This door is the whole front of a children's cupboard styled as a fuel pump; 2,000 a year. Datum: middle of its lower edge, 4 mm above the plinth. The carcass behind is 500 wide and reaches y = 1,161. No piece may exceed 1,300 mm.

From behind:
- four hinge cups, 35 mm, 11.5 deep, at x = −227.5, y = 110, 334, 846, 1,070; their 3.5 × 16 screws are 6 mm further in, 48 apart
- handle screws, 4 mm: x = 162.5, y = 598, 618, 663
- M6 countersunk screws: sign at x = ±114, y = 1,159 (545 N each, levering over your upper edge); hose stub at x = −191, y = 567.5

In front:
- the stub's 12.1 mm knurled sleeve, 8.5 long
- two 4 mm trim panels, 4 × 16 screws at x = ±162.5, y = 69, 517, 618, 1,066, except where the handle's screw is

A 25 kg child may hang on the free edge.

Everything on the front hangs on this board, so it is one solid piece: 18 mm MDF, 498 × 1,180 mm, routed, bored from both faces and lacquered. It stops 1 mm short of the carcass on each side. Its upper edge is 21 mm above the sign's screws, which gives them a lever against a push on the sign.

The cups' bores are 35.3 mm wide and 12.5 deep, which leaves 5.5 mm of board and 3.9 mm to the door's edge. Handle and sign screws pass right through from countersinks at the back, so they clamp the board. The hose stub has a 12 mm seat, 9 deep, tight on its knurl, with 9 mm of board behind for the screw to pull on.

The seven trim screws have 2.8 mm pilots, 13 deep, that do not break through. Edges are rounded to 2 mm. The upper corners are clipped by 33 × 17 mm for the pump's outline.

The part in CadQuery (millimetres):

```python
"""Door."""

import cadquery as cq

WIDTH = 500
BOARD = 18
INSIDE = WIDTH - 2 * BOARD
ROUND = 2
BORE_PLAY = 0.3  # lets a fitting into a bore that primer and lacquer close by 0.24
PILOT_4, CLEAR_4 = 2.8, 4.5  # holes for 4 mm wood screws
M6_CLEAR = 6.6
M6_HEAD = 13.44
SLEEVE_HOLE = 12
SLEEVE_SEAT = 9
DOOR_W, DOOR_H, DOOR_R, CLIP_W, CLIP_H = WIDTH - 2, 1180, 4, 33, 17
HINGE_OUTER, HINGE_INNER = 480, 256  # from the door's middle, clear of every shelf position
HINGE_LEVELS = [DOOR_H / 2 + offset for offset in (-HINGE_OUTER, -HINGE_INNER, HINGE_INNER, HINGE_OUTER)]
CUP_D = 35
CUP_DEEP = 12.5
CUP_MIDDLE = 4.5
CUP_SCREWS = 48
CUP_SCREW_SET = 6
CUP_BORE = CUP_D + BORE_PLAY
HINGE_PILOT = 2.5
HINGE_PILOT_DEEP = 15
CUP_X = CUP_MIDDLE - INSIDE / 2
OVERLAY_H = 512
OVERLAY_GAP = 37
LOWER_Y = OVERLAY_GAP + OVERLAY_H / 2
UPPER_Y = LOWER_Y + OVERLAY_H + OVERLAY_GAP
TRIM_W, TRIM_H = 325, 448  # between the domed screws
TRIM_PILOT_DEEP = 13
FOOT_H = 78
SIGN_LAP = 60
SIGN_Y = DOOR_H - SIGN_LAP
DOME_PITCH = 228
GRIP_X = TRIM_W / 2
GRIP_SCREW = 4
GRIP_SCREWS = [UPPER_Y - TRIM_H / 2 + offset for offset in (-20, 0, 45)]  # the middle one holds the overlay's corner too
HOSE_X = -191
HOSE_Y = (LOWER_Y + UPPER_Y) / 2
ENDS = (-1, 1)
CUPS = [(CUP_X, level) for level in HINGE_LEVELS]
CUP_PILOTS = [(x + CUP_SCREW_SET, y + s * CUP_SCREWS / 2) for x, y in CUPS for s in ENDS]
LOWER_HOLES = [(a * TRIM_W / 2, b * TRIM_H / 2) for a in ENDS for b in ENDS]
GRIP_HOLES = [(GRIP_X, y) for y in GRIP_SCREWS]
TRIM_PILOTS = [(x, level + y) for level in (LOWER_Y, UPPER_Y) for x, y in LOWER_HOLES if (x, level + y) not in GRIP_HOLES]
SIGN_HOLES = [(s * DOME_PITCH / 2, FOOT_H / 2) for s in ENDS]
DOME_HOLES = [(x, SIGN_Y + y) for x, y in SIGN_HOLES]
HOSE_HOLE = (HOSE_X, HOSE_Y)
M6_HOLES = [*DOME_HOLES, HOSE_HOLE]


def board(outline, thickness, radius):
    return outline.extrude(-thickness).edges("|Z").fillet(DOOR_R).faces("|Z").edges().fillet(radius)


def bore(piece, places, d, deep, top=0):
    """Flat-bottomed holes into a face of the piece that is being built."""
    holes = cq.Workplane("XY", origin=(0, 0, top)).pushPoints(places).circle(d / 2).extrude(-deep)
    return piece.cut(holes)


def countersink(piece, places, d, head, underside):
    back = cq.Plane(origin=(0, 0, -underside), xDir=(1, 0, 0), normal=(0, 0, -1))
    return (
        piece.copyWorkplane(cq.Workplane(back))
        .pushPoints([(x, -y) for x, y in places])
        .cskHole(d, head, 90)
    )


def door_outline():
    x = DOOR_W / 2
    return (
        cq.Workplane("XY")
        .polyline([(-x, 0), (x, 0), (x, DOOR_H - CLIP_H), (x - CLIP_W, DOOR_H), (CLIP_W - x, DOOR_H), (-x, DOOR_H - CLIP_H)])
        .close()
    )


door = board(door_outline(), BOARD, ROUND)
door = bore(door, TRIM_PILOTS, PILOT_4, TRIM_PILOT_DEEP)
door = countersink(door, GRIP_HOLES, CLEAR_4, 2 * GRIP_SCREW, BOARD)
door = bore(door, [HOSE_HOLE], SLEEVE_HOLE, SLEEVE_SEAT)
door = countersink(door, M6_HOLES, M6_CLEAR, M6_HEAD, BOARD)
door = bore(door, CUPS, CUP_BORE, CUP_DEEP, CUP_DEEP - BOARD)  # cups and pilots open to the back
door = bore(door, CUP_PILOTS, HINGE_PILOT, HINGE_PILOT_DEEP, HINGE_PILOT_DEEP - BOARD)

result = door
```
